Everything a steering servo does leaves through this shaft. Heights are in mm from its foot.

- Turns ±90° in two bearings 6×10×2.5, at z 0–2.5 and z 12.7–15.2, with 0.15 end play
- Driven at 3.5:1 by a pinion of module 0.4, 12 teeth, shift +0.35, at 10.8 centres, teeth at z 6.1–10.2
- Above that pinion a 14.4 wheel on the same axis spans z 10.2–12.3 and must be cleared
- Housing round the gear: 8.9 radius
- A ring seal rubs on the shaft at z 15.3–16.3
- Horn: 60 vee teeth, 5.9 across, 4.5 long with their run-out, top at z 22.4; M2.5 screw
- Angle sensor: split key 4×2.08 sprung, reaching 2.2 into the foot
- A 2.5×6 dowel must stand on radius 5.8, in line with the key, top at z 12.35
- Stall 2.16 N m, with 108 N sideways at the top
- 20,000 a year

With 257 N on its teeth at stall, the gear wants a hard case over a tough core, so shaft and gear are one piece of 16MnCr5. It is turned from bar, the gear is hobbed and the spline is rolled, because its grooves run out within 0.3 mm and even a small hob needs over 1 mm. Then it is case-hardened and the journals are ground.

Ratio and pinion fix 42 teeth. A shift of −0.35 keeps the centres at 10.8 mm and the gear at 17.24 mm across, 0.28 mm inside the housing. The face is 3.8 mm. Above it, the 6.7 mm collar passes the neighbouring wheel by 0.25 mm and ends at z 12.55, which gives the end play.

Journals of 5.99 mm let both bearings push on by hand. The spline's teeth are 0.15 mm deep and bear about 23 MPa at stall.

The foot has a recess 2 mm wide, so the 2.08 mm sprung key enters without play. It is cut in the same set-up as the dowel's pilot hole, which ties the stop to the sensor. The dowel stands on a step in that hole.

The part in build123d (millimetres):

```python
"""Output shaft, with its foot at z = 0. The constants ending in _Z count from the servo's underside, 22.4 below the foot."""

import math
from collections import namedtuple
from build123d import *

BODY_W = 20
SHAFT_D, SHAFT_TOP_Z, SHAFT_CHAMFER = 6, 44.8, 0.45
SPLINE_TEETH, SPLINE_D, SPLINE_ROOT_D = 60, 5.9, 5.6
SPLINE_L, SPLINE_TAPER, SPLINE_RUN_OUT = 4.5, 0.1, 0.3  # at its foot the shaft tapers to the teeth's tips, and above that the grooves run out
SPLINE_VEE_D, SPLINE_POINT_D = 5.55, 6  # where the flanks would meet below a groove and above a tooth
HORN_THREAD, HORN_MOUTH_D = 2.5, 2.6  # M2.5 horn screw
HORN_THREAD_L = 6
HORN_DRILL = 2.05
HORN_DRILL_L = 7.5
Gear = namedtuple("Gear", "module teeth shift addendum backlash")
OUTPUT_GEAR = Gear(0.4, 42, -0.35, 0.9, 0.02)
PRESSURE_ANGLE = 20


def tip_d(gear):
    return gear.module * (gear.teeth + 2 * (gear.addendum + gear.shift))


def root_d(gear):
    return gear.module * (gear.teeth - 2.5 + 2 * gear.shift)


PRESS = 0.02
EDGE_BREAK = 0.1
STOP_PIN_D, STOP_PIN_L, STOP_PIN_Z, STOP_R, STOP_PILOT = 2.5, 6, 28.75, 5.8, 2.2
OUTPUT_GEAR_Z, OUTPUT_FACE, COLLAR_D = 28.45, 3.8, 6.7
KEY_L = 4
KEY_W = 2
KEY_DEPTH = 2.5
KEY_END_PLAY = 0.1
BEARING_B = 2.5
END_PLAY = 0.15
JOURNAL_D = SHAFT_D - 0.01
LEAD_IN = 0.3
GEAR_DECK_Z = 24.9
ROOF_Z = 35.1
LOWER_BEARING_Z = GEAR_DECK_Z - BEARING_B
SHAFT_L = SHAFT_TOP_Z - LOWER_BEARING_Z
SERRATION_L = SPLINE_L - SPLINE_TAPER
ON_BASE = (Align.CENTER, Align.CENTER, Align.MIN)
HANGING = (Align.CENTER, Align.CENTER, Align.MAX)


def level(z):
    return Plane.XY.offset(z)


def polar(r, degrees):
    return r * math.cos(math.radians(degrees)), r * math.sin(math.radians(degrees))


def teeth(gear, outer=None, inner=None):
    """Involute teeth between the diameters inner and outer, one of them on +X."""
    top, foot, pressure = (outer or tip_d(gear)) / 2, (inner or root_d(gear)) / 2, math.radians(PRESSURE_ANGLE)
    pitch_d = gear.module * gear.teeth
    base = pitch_d / 2 * math.cos(pressure)
    thickness = gear.module * (math.pi / 2 + 2 * gear.shift * math.tan(pressure)) - gear.backlash

    def half(r):
        roll = math.acos(min(base / r, 1))
        return math.degrees(thickness / pitch_d + math.tan(pressure) - pressure - math.tan(roll) + roll)

    start, step, edges = max(base, foot), 360 / gear.teeth, []
    flank = (start, (start + top) / 2, top)
    for at in (k * step for k in range(gear.teeth)):
        edges += [Edge.make_three_point_arc(*(polar(r, at + side * half(r)) for r in flank)) for side in (-1, 1)]
        edges += [Edge.make_line(*(polar(r, at + side * half(r)) for r in (foot, start))) for side in (-1, 1) if start > foot]
        edges.append(Edge.make_three_point_arc(*(polar(top, at + side * half(top)) for side in (-1, 0, 1))))
        edges.append(Edge.make_three_point_arc(*(polar(foot, at + turn) for turn in (half(foot), step / 2, step - half(foot)))))
    face = Face(Wire(edges))
    return face if face.normal_at().Z > 0 else -face


def spline_outline(root=SPLINE_ROOT_D):
    """The serration's vee teeth, drawn out to points beyond the spline's diameter, with the grooves cut down to root."""
    step = 360 / SPLINE_TEETH
    floor = step / 2 * (root - SPLINE_VEE_D) / (SPLINE_POINT_D - SPLINE_VEE_D)
    corners = ((SPLINE_POINT_D, 0), (root, step / 2 - floor), (root, step / 2 + floor))
    with BuildSketch() as outline:
        Polygon(*(polar(d / 2, k * step + turn) for k in range(SPLINE_TEETH) for d, turn in corners), align=None)
    return outline.face()


def turned(*profile):
    """A solid of revolution about Z from (diameter, z) corners."""
    with BuildPart() as solid:
        with BuildSketch(Plane.XZ):
            Polygon(*((d / 2, z) for d, z in profile), align=None)
        revolve(axis=Axis.Z)
    return solid.part


def tapped(d, length, drill, depth):
    """A blind tapped hole with its drill's point, from z = 0 along the sign of depth."""
    point = math.copysign(drill / 2 * math.tan(math.radians(20)), depth)
    return turned((0, 0), (d, 0), (d, length), (drill, length), (drill, depth), (0, depth + point))


def shaft_profile(stock=0):
    """The output shaft's turned outline as (diameter, z), from its foot to its top, with stock on the journals and their shoulders."""
    gear, spline, journal = OUTPUT_GEAR_Z - LOWER_BEARING_Z, SHAFT_L - SPLINE_L, JOURNAL_D + 2 * stock
    low_seat, top_seat = BEARING_B - stock, ROOF_Z - END_PLAY - LOWER_BEARING_Z + stock
    return [(journal - 2 * LEAD_IN, 0), (journal, LEAD_IN), (journal, low_seat), (COLLAR_D, low_seat), (COLLAR_D, gear), (tip_d(OUTPUT_GEAR), gear),
            (tip_d(OUTPUT_GEAR), gear + OUTPUT_FACE), (COLLAR_D, gear + OUTPUT_FACE), (COLLAR_D, top_seat), (journal, top_seat), (journal, spline),
            (SPLINE_D, SHAFT_L - SERRATION_L), (SPLINE_D, SHAFT_L - SHAFT_CHAMFER), (SPLINE_D - 2 * SHAFT_CHAMFER, SHAFT_L)]


with BuildPart() as shaft:
    add(turned((0, 0), *shaft_profile(), (0, SHAFT_L)))
    for z, length, outline in ((OUTPUT_GEAR_Z - LOWER_BEARING_Z, OUTPUT_FACE, teeth(OUTPUT_GEAR, tip_d(OUTPUT_GEAR) + EDGE_BREAK)),
                               (SHAFT_L - SERRATION_L, SERRATION_L, spline_outline())):
        with BuildSketch(level(z)):  # tooth gaps of the gear and of the spline
            Circle(BODY_W / 2)
            add(outline, mode=Mode.SUBTRACT)
        extrude(amount=length, mode=Mode.SUBTRACT)
    with Locations((0, 0, SHAFT_L - SERRATION_L)):  # the grooves run out into the plain shaft
        Cone(SPLINE_D / 2, SPLINE_VEE_D / 2, SPLINE_RUN_OUT, align=ON_BASE)
    with Locations((0, 0, SHAFT_L)):
        add(tapped(HORN_THREAD, -HORN_THREAD_L, HORN_DRILL, -HORN_DRILL_L), mode=Mode.SUBTRACT)
        Cone(0, HORN_MOUTH_D / 2, HORN_MOUTH_D / 2, align=HANGING, mode=Mode.SUBTRACT)
    with Locations((STOP_R, 0, STOP_PIN_Z - LOWER_BEARING_Z)):  # the stop pin stands on the step of its pilot hole
        Cylinder((STOP_PIN_D - PRESS) / 2, STOP_PIN_L, align=ON_BASE, mode=Mode.SUBTRACT)
        Cylinder(STOP_PILOT / 2, OUTPUT_FACE, align=HANGING, mode=Mode.SUBTRACT)
    with BuildSketch():  # keyed recess for the sensor
        SlotOverall(KEY_L + KEY_END_PLAY, KEY_W)
    extrude(amount=KEY_DEPTH, mode=Mode.SUBTRACT)

result = shaft.part
```
